The main half of a reducer's output carries the robot arm and three cranks. Heights are from the mid-plane of two orbiting discs, plus toward the arm; angles are from crank 1, repeating every 120°.

- Arm: 160 mm face at +45, 62 mm recess 5 deep; on a 104 mm circle, M12 through bolts at 50°, 10 mm pins at 70°.
- Main bearing: 130 mm bore, +12 to +30; its 143 mm rib needs puller access.
- Seal lip: on 160 mm, at +34.
- Cranks: radius 42; 35 mm bearing cups, no play, circlips at +26.
- Centre: 40 mm bearing, +14 to +26, circlip behind.
- Gears: 52 mm tips, +34 to +40, on the cranks; they mesh with a central pinion.
- A rear plate joins at -14, through disc windows at 60°: radius 24 to 63, 20.3 mm wide inside, flanks opening 30° a side, corners of 8 mm radius, orbiting 1.5 mm.
- 2,940 N m peak, half through the plate; 1,700 N m tilt.
- 3,000 a year.

The plate has to be reached through the disc windows, so three posts grow from the carrier in one ductile iron casting. Separate pillars would add a joint at each front end. The posts run from radius 26 to 61 and follow the window's shape 2 mm inside it, so 0.5 mm is left when the discs orbit.

Each post has an M10 thread and a taper pin seat. At peak, the three pins take 1,470/(3 x 0.052)/54 mm² = 174 MPa with friction ignored. They share an axis with the arm's pins, and the holes meet, which lets air out and a punch in.

Three 65 mm pockets, 11.5 mm deep, clear the gears by 6.5 mm. The shoulder behind the main bearing is 138 mm, leaving 2.5 mm of rib for a puller. Cup bores are 34.98 mm for a press fit. The bearing seats are ground with the plate pinned on, so both halves share one axis. There is also a stepped 6 mm hole at radius 42, at 300° only. It shows the post behind which the plate's match mark belongs, since the plate would also go on a third of a turn out, where the ground seats no longer line up.

CAD program (build123d, mm):

```python
"""Carrier."""

import math
from build123d import *

LEAD = 0.5  # lead-in of bores, seats and shaft ends
EDGE = 0.3  # broken edges
UNDERCUT_W, UNDERCUT_DEPTH = 1, 0.3  # round grinding relief at a shoulder
DRILL_POINT = 140
MODULE = 1.75
GEAR_TEETH = 28
PINION_TEETH = 20
CRANKS = 3
CRANK_R = MODULE * (GEAR_TEETH + PINION_TEETH) / 2
DISC_PITCH = 12
MAIN_BORE = 130
MAIN_W = 18
TAPER_OD = 35
TAPER_W = 11.75
BALL_OD = 40
BALL_W = 12
SEAT_FIT = 0.02
CUP_SEAT_D = TAPER_OD - 0.02  # N6, so that the cups can't shift when the torque reverses
CUP_CLIP = dict(t=1.5, groove=37, slot=1.6, lug=5.4, b=3.4, hole=2.5, gap=6.8)  # DIN 472 35 x 1.5
BALL_CLIP = dict(t=1.75, groove=42.5, slot=1.85, lug=5.8, b=3.9, hole=2.5, gap=7)  # DIN 472 40 x 1.75
WASHER_T = 1
SHIM_T = 1.2
CONE_Z = DISC_PITCH + WASHER_T
CUP_Z = CONE_Z + TAPER_W
CUP_CLIP_Z = CUP_Z + SHIM_T
MAIN_Z = DISC_PITCH + MAIN_W
FACE_D, FACE_Z = 160, 45
POCKET_D, POCKET_DEPTH = 65, 11.5
PILOT_D, PILOT_DEPTH, WELL_D = 62, 5, 52
HOLE_R, HOLE_SPREAD = 52, 10
THROUGH_D = 13  # M12 clearance
OUTPUT_PIN_D, OUTPUT_PIN_DEPTH = 10, 25
MARK_R, MARK_D, MARK_DEPTH, MARK_TIP_D, MARK_TIP_DEPTH = 42, 6, 9, 4, 15
INNER_Z = 14  # the faces toward the discs
SHOULDER_D, SHOULDER_H = 138, 2  # behind the main inner rings, whose ribs stand out for a puller
POST_ANGLE = 180 / CRANKS
POST_IN, POST_OUT, POST_FOOT, POST_FLANK, POST_CORNER = 26, 61, 18, 30, 6
SCREW_R = 36
SCREW_D = 10
SCREW_PITCH = 1.5
TAP_DEPTH, TAP_DRILL_DEPTH = 21, 26
DOWEL_D, DOWEL_L, DOWEL_TAPER = 8, 32, 1 / 50  # taper pin ISO 8736
DOWEL_GRIP, DOWEL_DRILL_D, DOWEL_SEAT_L = 0.02, 7.8, 19
DOWEL_HOLE_D = DOWEL_D + DOWEL_TAPER * DOWEL_L / 2 - DOWEL_GRIP  # where the halves meet
DOWEL_DEPTH = FACE_Z + INNER_Z - OUTPUT_PIN_DEPTH + 1  # open to the host's pin holes, for air and a punch
BALL_Z = INNER_Z + BALL_W


def polar(radius, degrees):
    return radius * math.cos(math.radians(degrees)), radius * math.sin(math.radians(degrees))


def broken(corners):
    """Corners (diameter, z) or (diameter, z, chamfer) of a closed half section, as points (radius, z)."""
    plain = [Vector(c[0] / 2, c[1]) for c in corners]
    points = []
    for k, (corner, at) in enumerate(zip(corners, plain)):
        neighbours = (plain[k - 1], plain[(k + 1) % len(plain)])
        points += [at + (n - at).normalized() * corner[2] for n in neighbours] if len(corner) > 2 else [at]
    return [(p.X, p.Y) for p in points]


def half_section(*corners):
    with BuildSketch(Plane.XZ) as section:
        Polygon(*broken(corners), align=None)
    return section.sketch


def drilling(d, depth, mouth=EDGE):
    """A blind hole down from z = 0, with a broken mouth and the drill's point."""
    point = d / 2 / math.tan(math.radians(DRILL_POINT / 2))
    rim = [(d + 2 * mouth, 0), (d, -mouth)] if mouth else [(d, 0)]
    with BuildPart() as hole:
        revolve(half_section((0, 0), *rim, (d, -depth), (0, -depth - point)), Axis.Z)
    return hole.part


def through_hole(d, length, mouth=EDGE):
    """A hole down from z = 0, broken at both mouths."""
    with BuildPart() as hole:
        revolve(half_section((0, 0), (d + 2 * mouth, 0), (d, -mouth), (d, mouth - length), (d + 2 * mouth, -length), (0, -length)), Axis.Z)
    return hole.part


def taper_hole(d, depth):
    """A taper pin's seat, narrowing down from a broken mouth at z = 0."""
    with BuildPart() as hole:
        revolve(half_section((0, 0), (d + 2 * EDGE, 0), (d - DOWEL_TAPER * EDGE, -EDGE), (d - DOWEL_TAPER * depth, -depth), (0, -depth)), Axis.Z)
    return hole.part


def undercut(d, shoulder, way):
    """The relief of a ground seat that runs up (1) or down (-1) from its shoulder."""
    with BuildPart() as groove:
        with BuildSketch(Plane.XZ):
            with Locations((d / 2 - UNDERCUT_DEPTH + UNDERCUT_W, shoulder + way * UNDERCUT_W / 2)):
                SlotOverall(2 * UNDERCUT_W, UNDERCUT_W)
        revolve(axis=Axis.Z)
    return groove.part


def bearing_bore(d, length, clip_z, clip):
    """A bore up from z = 0 with a lead-in at each end, and the groove of the circlip that backs the outer ring."""
    top = clip_z + clip["t"]
    foot = top - clip["slot"]
    with BuildPart() as bore:
        revolve(half_section((0, 0), (d + 2 * LEAD, 0), (d, LEAD), (d, foot), (clip["groove"], foot), (clip["groove"], top), (d, top),
                             (d, length - EDGE), (d + 2 * EDGE, length), (0, length)), Axis.Z)
    return bore.part


def post_outline(grow=0):
    """A post on +x, or the window round it."""
    foot = POST_FOOT / 2 + grow * math.tan(math.radians(45 - POST_FLANK / 2))
    far = foot + POST_OUT * math.tan(math.radians(POST_FLANK))
    inside = POST_IN - grow
    with BuildSketch() as outline:
        Polygon((inside, -foot), (inside + POST_OUT, -far), (inside + POST_OUT, far), (inside, foot), align=None)
        Circle(POST_OUT + grow, mode=Mode.INTERSECT)
        fillet([v for v in outline.vertices() if abs(v.Y) > 1], POST_CORNER + grow)
    return outline.sketch


def on_posts(radius, aside=0):
    return [polar(radius, POST_ANGLE + aside + 360 * k / CRANKS) for k in range(CRANKS)]


CRANK_SPOTS = [polar(CRANK_R, 360 * k / CRANKS) for k in range(CRANKS)]
THROUGH_SPOTS, DOWEL_SPOTS, SCREW_SPOTS = on_posts(HOLE_R, -HOLE_SPREAD), on_posts(HOLE_R, HOLE_SPREAD), on_posts(SCREW_R)
MARK_SPOT = on_posts(MARK_R)[-1]

web = FACE_Z - POCKET_DEPTH - INNER_Z
with BuildPart() as carrier:
    revolve(half_section(
        (0, INNER_Z), (MAIN_BORE + SEAT_FIT, INNER_Z, LEAD), (MAIN_BORE + SEAT_FIT, MAIN_Z), (SHOULDER_D, MAIN_Z),
        (SHOULDER_D, MAIN_Z + SHOULDER_H), (FACE_D, MAIN_Z + SHOULDER_H, LEAD), (FACE_D, FACE_Z, LEAD), (0, FACE_Z)), Axis.Z)
    add(undercut(MAIN_BORE, MAIN_Z, -1), mode=Mode.SUBTRACT)
    with BuildSketch():
        with PolarLocations(0, CRANKS, POST_ANGLE):
            add(post_outline())
    extrude(amount=INNER_Z, both=True)
    # Cloverleaf pocket of the spur stage, and the host's pilot
    with BuildSketch(Plane.XY.offset(FACE_Z)):
        Circle(WELL_D / 2)
        with Locations(*CRANK_SPOTS):
            Circle(POCKET_D / 2)
    extrude(amount=-POCKET_DEPTH, mode=Mode.SUBTRACT)
    with BuildSketch(Plane.XY.offset(FACE_Z)):
        Circle(PILOT_D / 2)
    extrude(amount=-PILOT_DEPTH, mode=Mode.SUBTRACT)
    chamfer(carrier.faces().sort_by(Axis.Z)[-1].inner_wires()[0].edges(), EDGE)
    with Locations((0, 0, INNER_Z)):
        add(bearing_bore(BALL_OD, web, BALL_Z - INNER_Z, BALL_CLIP), mode=Mode.SUBTRACT)
        with Locations(*CRANK_SPOTS):
            add(bearing_bore(CUP_SEAT_D, web, CUP_CLIP_Z - INNER_Z, CUP_CLIP), mode=Mode.SUBTRACT)
    # The host's bolts and pins
    with Locations((0, 0, FACE_Z)):
        with Locations(*THROUGH_SPOTS):
            add(through_hole(THROUGH_D, FACE_Z + INNER_Z), mode=Mode.SUBTRACT)
        with Locations(*DOWEL_SPOTS):
            add(drilling(OUTPUT_PIN_D, OUTPUT_PIN_DEPTH), mode=Mode.SUBTRACT)
        with Locations(MARK_SPOT):
            add(drilling(MARK_D, MARK_DEPTH, LEAD), mode=Mode.SUBTRACT)
            add(drilling(MARK_TIP_D, MARK_TIP_DEPTH), mode=Mode.SUBTRACT)
    # The rear plate's screws and pins
    with Locations(*[Location((x, y, -INNER_Z), (180, 0, 0)) for x, y in SCREW_SPOTS]):
        CounterSinkHole(SCREW_D / 2, SCREW_D / 2 + EDGE, TAP_DEPTH, 90)
        add(drilling(SCREW_D - SCREW_PITCH, TAP_DRILL_DEPTH), mode=Mode.SUBTRACT)
    with Locations(*[Location((x, y, -INNER_Z), (180, 0, 0)) for x, y in DOWEL_SPOTS]):
        add(drilling(DOWEL_DRILL_D, DOWEL_DEPTH, 0), mode=Mode.SUBTRACT)
        add(taper_hole(DOWEL_HOLE_D, DOWEL_SEAT_L), mode=Mode.SUBTRACT)

result = carrier.part
```
